A toy robot's winding shaft, 1.5 mm thick, leaves its body through a slot in the right side wall. The slot is 2.4 mm wide, open at the bottom, and ends round the shaft, whose axis is 11.5 mm above the body's underside. The wall is 7.5 mm thick; legs swing behind it.

Design the piece that closes the slot below the shaft once the motor is in. The shaft must turn freely, but when a finger presses the knob down with 20 N, this piece has to catch it. The knob's middle is 12.1 mm outside the wall, and the motor case is 13.25 mm inside the wall's outer face.

It must also stop the right arm after it hangs straight down and before it touches the shaft. The shoulder axis is 6.3 mm ahead of the shaft and 5 mm above. The arm is 6.8 mm high, then 8.2 mm from 7.8 to 15 mm out, and passes 0.2 mm off the wall. 2,000 a year, indoors.

One small beech block can do all three jobs if it has a lug. The body of the piece is 6 mm deep, which stays 1.5 mm clear of the legs' side of the wall, and 2.3 mm wide, which leaves a glue line in the slot. It is 10.3 mm high, so its top lies 0.45 mm under the shaft: free in use, touched only when the knob is pressed.

The lug stands 2 mm out of the wall, level with that top. It shortens the shaft's lever to 10.1 mm, so 20 N gives 20 x 10.1 / 0.33 = 610 MPa instead of 1,530 from the motor case. The arm passes 0.2 mm off the wall, so 1.8 mm of lug stands in its way. The lug's front is 1.15 mm ahead of the shaft's axis, and the hanging hand's back edge is 2.2 mm ahead, so the arm reaches vertical first.

I saw it from planed strip with the grain running out along the lug, which would split off otherwise, and mill the step under it.

The model, in build123d:

```python
"""Shaft keeper. Closes the torso's slot, and catches the winding shaft when the knob is pushed down; its lug, at -X, is the right arm's stop."""

from build123d import *

MAIN = (0, 21.5)
GLUE = 0.1
GROUND_GAP = 1.7
FOOT_H = 7.5
WAIST_GAP = 0.8  # the feet rise 0.25 at the ends of their swing
TORSO_Z = GROUND_GAP + FOOT_H + WAIST_GAP
SHAFT_SLOT, KEEPER_T, LUG_OUT, LUG_H = 2.4, 6, 2, 3  # the keeper closes the slot, and its lug stops the right arm short of the winding shaft
KEEPER_H = MAIN[1] - SHAFT_SLOT / 2 - TORSO_Z

with BuildPart() as keeper:
    Box(KEEPER_T, SHAFT_SLOT - GLUE, KEEPER_H, align=(Align.MIN, Align.CENTER, Align.MIN))
    with Locations((0, 0, KEEPER_H)):
        Box(LUG_OUT, SHAFT_SLOT - GLUE, LUG_H, align=(Align.MAX, Align.CENTER, Align.MAX))

result = keeper.part
```
